Lower half of a toy robot's head; it carries the rest. Origin on the neck axis at the seam under the helmet; y back, z up; mm.

The neck hub's flat top, 26 mm across, is at z −22. On it stand a 7 mm spigot, 0.8 high, with a 4 mm screw head 1.6 high on top, and two 4.6 mm bosses at x ±8, 2.5 high, tapped M2. A lead comes up at y 8 through a 5.6 x 2.6 slot. The helmet's rim is about 43 wide, y −30 to 27. It brings two 2 mm pegs, 2.8 long, at x ±16.2, y 4, and a tab ending at y 20.9 that takes a 2 mm screw from behind at z −3.5.

A light board, 21 x 11, lies at z −13, y −9.5, with screws at x ±7.4. The face in front is a separate clear window.

Someone will push the helmet's top backward with 20 N, 39 mm above the hub. 30,000 a year.

The push makes 20 x 0.039 = 0.78 N m at the hub. The floor tips about the hub's rear edge, 13 mm behind the screws, so the two screws share 60 N. Each clamps a post that fits over the hub's boss and has 1.5 mm of material under the screw's head.

PC-ABS, injection moulded with 1.5 mm walls, takes knocks and allows all the fittings in one piece: the hub's sockets, two posts for the light board, and two cored posts for the helmet's pegs. The pegs hold the helmet in line, so one screw at the back is enough. Its head sinks in a well 4.6 mm wide.

Two places, if left solid, would be far thicker than the 1.5 mm walls and would leave sink marks outside. Below a hole just deep enough for the peg, each peg post would be solid, 4.2 mm across, and run into the cheek; so the hole goes on down to about z −18, its end slanted along the cheek to stay 1.5 mm from the outside. A 1.2 mm slit, just as deep, runs through the post from the neck's side to the cheek. It ties the hole's thin core to the mould, and avoids the 2.6 mm that the post's outer side and the cheek would make together. The two halves still hold the peg, and a rib about 1 mm thick ties each of them to the cheek. The block under the screw's head would be up to 3.9 mm thick; so the well reaches down to z −12.5, where it runs out of the sloping back, which leaves about 1.5 mm.

The outside narrows downward in three facets, from the helmet's rim to the hub. The front is cut away for the window from just ahead of the neck axis, down to z −19.4, which leaves a low sill under it. A slot in the floor lets the lead through. Each side has a shallow slanted groove.

CAD program (FreeCAD, mm):

```python
"""Jaw."""

import math

import FreeCAD as App
import Part
from FreeCAD import Vector

WALL = 1.5  # of the shells
DRAFT = 0.7  # degrees
PLAY = 0.1
COVER_FACE = -10.8
CLEAR = 2.3
PILOT = 1.6
SCREW_BOSS = 4.6
CROSS_RISE = 13
SHOULDER = Vector(67, 2.7, 295)
TORSO_Z = 256
ARM_Z = SHOULDER.z - TORSO_Z
DECK_Z = ARM_Z - CROSS_RISE  # top of the torso's frame, from the torso's underside
HEAD_Z = 332
JAW_ROWS = [(0, 0, -27.7, 12, 20.8, 26.8), (-11.3, 0.17, -22.7, 10.4, 19.5, 24.9), (-19, 0.085, -20.6, 9.2, 17, 21), (-22, 0, -18.5, 8, 12.5, 13.5)]  # z, slope, front, half width of the face, half width, back
JAW_Z = JAW_ROWS[-1][0]
VISOR_EDGE = [(-1.8, 1), (-4, -11), (-17.5, -14), (-18.2, -19.4), (-35, -19.4), (-35, 1)]  # y, z
NECK_SCREWS = [(8, 0), (-8, 0)]
NECK_LEAD_Y = 8
HELMET_SCREW_Z = -3.5
HELMET_TAB_Y = 21
LIGHT_BOARD_AT = Vector(0, -9.5, -13)
LIGHT_BOARD_HOLE = 7.4


def point(a, b, level, axis):
    return Vector(*{"z": (a, b, level), "x": (level, a, b), "y": (a, level, b)}[axis])


def box(a0, a1, b0, b1, r=0):
    return [(a0, b0, r), (a1, b0, r), (a1, b1, r), (a0, b1, r)]


def both(half):
    """The corners of an outline that is symmetric in its first coordinate."""
    return [*half, *((-a, *rest) for a, *rest in reversed(half))]


def bends_of(corners):
    """For each corner: its place, its radius, the ways in and out, and the angle that the outline turns by."""
    spots = [Vector(c[0], c[1], 0) for c in corners]
    for k, (spot, corner) in enumerate(zip(spots, corners)):
        into, out = (spot - spots[k - 1]).normalize(), (spots[(k + 1) % len(spots)] - spot).normalize()
        yield spot, corner[2] if len(corner) > 2 else 0, into, out, math.atan2(into.cross(out).z, into.dot(out))


def inset(corners, by):
    bends = list(bends_of(corners))
    hand = math.copysign(1, sum(b[4] for b in bends))
    moved = []
    for spot, r, into, out, turn in bends:
        spot = spot + Vector(0, 0, hand).cross(into + out) * (by / (1 + into.dot(out)))
        moved.append((spot.x, spot.y, r and max(r - by * math.copysign(1, turn * hand), 0.2)))
    return moved


def outline(corners, level=0, axis="z"):
    """A face through corners (a, b, radius), square to an axis."""
    arcs = []
    for spot, r, into, out, turn in bends_of(corners):
        run, sag = r * math.tan(abs(turn) / 2), r / math.cos(turn / 2) - r
        spots = [spot - into * run, spot + (out - into).normalize() * sag, spot + out * run] if r else [spot]
        arcs.append([point(p.x, p.y, level, axis) for p in spots])
    edges = []
    for arc, following in zip(arcs, arcs[1:] + arcs[:1]):
        if len(arc) == 3:
            edges.append(Part.Arc(*arc).toShape())
        if (following[0] - arc[-1]).Length > 1e-6:
            edges.append(Part.makeLine(arc[-1], following[0]))
    return Part.Face(Part.Wire(edges))


def skin(faces):
    return Part.makeLoft([f.OuterWire for f in faces], True, True)


def prism(corners, start, end, draft=0, axis="z"):
    """An outline at start, drawn along an axis to end, where draft has made it smaller."""
    if not draft:
        return outline(corners, start, axis).extrude(point(0, 0, end - start, axis))
    return skin([outline(corners, start, axis), outline(inset(corners, abs(end - start) * math.tan(math.radians(draft))), end, axis)])


def post(d, start, end, draft=0, axis="z"):
    """The same for a circle; 45 degrees of draft make a lead-in."""
    base, way, high = point(0, 0, start, axis), point(0, 0, end - start, axis), abs(end - start)
    if not draft:
        return Part.makeCylinder(d / 2, high, base, way)
    return Part.makeCone(d / 2, d / 2 - high * math.tan(math.radians(draft)), high, base, way)


def at(spots, shape):
    """Copies of a shape, one at each (x, y)."""
    return [shape.translated(Vector(x, y, 0)) for x, y in spots]


def pilot_hole(start, end):
    """Cored for a 2 mm thread-forming screw."""
    return post(PILOT + 0.06, start, end, 0.55)


CAST_DRAFT = 4
NECK_SERVO_Z = TORSO_Z + DECK_Z - COVER_FACE
NECK_FACE = HEAD_Z + JAW_Z - NECK_SERVO_Z
NECK_BOSS_TOP = NECK_FACE + 2.5


def head_plan(front, face, half, back):
    """The head from above: a bowed face, two cheeks that run back from it, and a round back."""
    long = back - front
    side = [(face, front + 0.022 * long, 0.13 * half), (half * 0.93, front + 0.36 * long, 0.5 * long), (half * 1.035, front + 0.76 * long, 0.36 * long), (half * 0.66, back, 0.15 * long)]
    return [(0, front - 0.008 * long, 2.4 * face), *both(side)]


def jaw_form(wall=0):
    """The jaw's three facets; with wall, that much inside them, and open at the top."""
    sections = []
    for (z, slope, *plan), lift in zip(JAW_ROWS, (0.3, 0.2, 0.6, 1)):
        section = outline(inset(head_plan(*plan), wall))
        section.Placement = App.Placement(
            Vector(0, 0, z + lift * (abs(wall) if z == 0 else wall)),
            App.Rotation(Vector(1, 0, 0), math.degrees(math.atan(slope))),
        )
        sections.append(section)
    return skin(sections)


HELMET_PEGS = [(s * 16.2, 4) for s in (1, -1)]
EAR_SLOT = [(16.2, 1), (13.8, 1), (11.3, -7), (13.3, -6.6)]
JAW_NECK_TOP = NECK_BOSS_TOP + NECK_SERVO_Z - HEAD_Z
LIGHT_SCREWS = [(s * LIGHT_BOARD_HOLE, LIGHT_BOARD_AT.y) for s in (1, -1)]


def helmet_screw_well():
    """It runs out of the sloping back below the screw, so that no thick block is left there."""
    well = prism(box(-2.3, 2.3, -13, HELMET_SCREW_Z + 2.3), HELMET_TAB_Y + 1.6, 40, -DRAFT, "y")
    hole = post(CLEAR, HELMET_TAB_Y - 0.5, HELMET_TAB_Y + 2, axis="y")
    return well.fuse(hole.translated(Vector(0, 0, HELMET_SCREW_Z)))


fittings = Part.makeCompound(
    at(NECK_SCREWS, post(SCREW_BOSS + 2.6, JAW_Z, JAW_NECK_TOP + WALL, 1))
    + at(LIGHT_SCREWS, post(SCREW_BOSS, JAW_Z, LIGHT_BOARD_AT.z, 1))
)
fittings = fittings.cut(at(LIGHT_SCREWS, pilot_hole(LIGHT_BOARD_AT.z, LIGHT_BOARD_AT.z - 5.8)))
for x, y in HELMET_PEGS:  # the slit below makes two ribs of this, which tie the post's halves to the cheek
    fittings = fittings.fuse(prism(box(x, 1.3 * x, y - 1.5, y + 1.5), 0, JAW_Z, -DRAFT))
fittings = fittings.fuse(at(HELMET_PEGS, post(4.2, 0, JAW_Z, -DRAFT)))
fittings = fittings.cut(at(HELMET_PEGS, post(2.1, 0, -3)))
fittings = fittings.cut(at(HELMET_PEGS, post(2.1, -3, JAW_Z, DRAFT)))  # cored on down; the cheek's own wall closes the hole and the slit
fittings = fittings.cut(at(HELMET_PEGS, prism(box(-5, 5, -0.6, 0.6), 0, JAW_Z, DRAFT)))
fittings = fittings.fuse(prism(box(-3.4, 3.4, HELMET_TAB_Y + PLAY, 30), -PLAY, JAW_Z, -0.55))
fittings = fittings.cut(prism(box(-2.3, 2.3, HELMET_TAB_Y + 1.6, 31), HELMET_SCREW_Z + 2.3, HELMET_SCREW_Z - 2.3))
fittings = fittings.common(jaw_form(WALL / 2))

jaw = jaw_form().cut(jaw_form(WALL))
jaw = jaw.fuse(fittings)
jaw = jaw.cut(prism(VISOR_EDGE, -25, 25, axis="x"))
jaw = jaw.cut(prism(EAR_SLOT, -25, 25, axis="x").cut(jaw_form(0.55)))
jaw = jaw.cut(post(7.1, JAW_Z, JAW_Z + WALL))
jaw = jaw.cut(at(NECK_SCREWS, post(SCREW_BOSS + PLAY, JAW_Z, JAW_NECK_TOP, CAST_DRAFT)))
jaw = jaw.cut(at(NECK_SCREWS, post(CLEAR, JAW_Z, JAW_NECK_TOP + WALL)))
jaw = jaw.cut(at([(0, NECK_LEAD_Y)], prism(box(-2.8, 2.8, -1.5, 1.5, 1), JAW_Z, JAW_Z + WALL + 0.5)))
jaw = jaw.cut(helmet_screw_well())

result = jaw.removeSplitter()
Part.show(result)
```
